- Holds the home switch over a gear wheel inside a camera's pan drive.
- Datum: pan axis and the gear's upper face; x to the left, y to the rear, z up.
- Three spacer columns, 10 mm across, with M4 screws through them, at (−48, 38), (−48, −38) and (−10, −60). The upper spacers end at z 9.5; the lower ones are cut to suit.
- Switch: M8 × 1, 12 grams, upright at (−16.4, −30.9), with its tip 1.5 mm above the gear. Its lock nut, on top of the plate, is 13 mm across flats and 4 mm high.
- A bearing housing, 56 mm across, comes down round the axis to z 9.
- The motor's pinion turns below, level with the gear.
- The switch's 3 mm lead runs down at (−68.5, −14.5).
- The pot's wall is at 87 mm radius.
- Vibration; no other load. 120 a year.

A 12 gram switch needs position, not strength. A flat plate clamped between the spacers gives that, and a laser cuts it from 4 mm 6061 with no tool. The thickness is for the switch: 4 mm gives its M8 × 1 thread four turns, and the lock nut secures the setting. The plate then lies from z 5.5 to 9.5, clear of gear and pinion.

The bearing housing dips 0.5 mm into that height, so an arc of 28.5 mm radius is cut out round the axis, with 0.5 mm to spare. Between this arc and the switch's hole 2.5 mm of metal remains. That is thin, but it carries almost nothing.

The lock nut stands beside the bearing housing, which is 7 mm from the switch's axis. A flat of the nut reaches 6.5 mm and clears it by 0.5 mm; a corner reaches 7.5 mm and would strike it. Where the flats come to rest depends on the threads of plate and nut, and turning the switch doesn't change it; turning both together would only slacken the nut. So the switch is set and its nut tightened before the plate goes in, the tip 4 mm below the plate. If a corner of the nut then juts out over the arc, which it does by 1 mm at most, it is filed flush with the arc's edge and the filings are wiped off. That leaves 0.5 mm to the housing, and enough of the flats for a spanner.

The outline only joins the three columns and the switch, and is open on the far side of the axis. Its straight edge at x −57 leaves 10 mm to the switch's lead. The column holes are 4.5 mm for M4.

The model, in CadQuery:

```python
"""Pan switch plate. The origin lies on the pan axis in the plate's upper face, 9.5 above the gear's upper face; x, y and z point as in the brief."""

from math import cos, radians, sin
import cadquery as cq

MOTOR_PLATE_T = 4
PAN_POSTS = [(-48, 38), (-48, -38), (-10, -60)]
CLEAR = {3: 3.4, 4: 4.5, 5: 5.5, 6: 6.6, 8: 9, 10: 11, 12: 13.5}


def turned_by(spot, angle):
    return (spot[0] * cos(radians(angle)) - spot[1] * sin(radians(angle)), spot[0] * sin(radians(angle)) + spot[1] * cos(radians(angle)))


def plate(corners, thickness):
    """A plate below the XY plane with a closed outline; a corner's third number is its radius."""
    body = cq.Workplane("XY").polyline([c[:2] for c in corners]).close().extrude(-thickness)
    for corner in corners:
        if len(corner) > 2:
            middle = (*corner[:2], -thickness / 2)
            body = body.edges("|Z").edges(cq.selectors.NearestToPointSelector(middle)).fillet(corner[2])
    return body


SWITCH_AT = turned_by((35, 0), 242)

result = (
    plate([(-39, 47, 8), (-57, 47, 8), (-57, -44, 8), (-12, -71, 8), (0, -63, 6), (-4, -20), (-39, -10, 6)], MOTOR_PLATE_T)
    .pushPoints([(0, 0)])
    .hole(57)
    .pushPoints(PAN_POSTS)
    .hole(CLEAR[4])
    .pushPoints([SWITCH_AT])
    .hole(8)  # M8 x 1
)
```
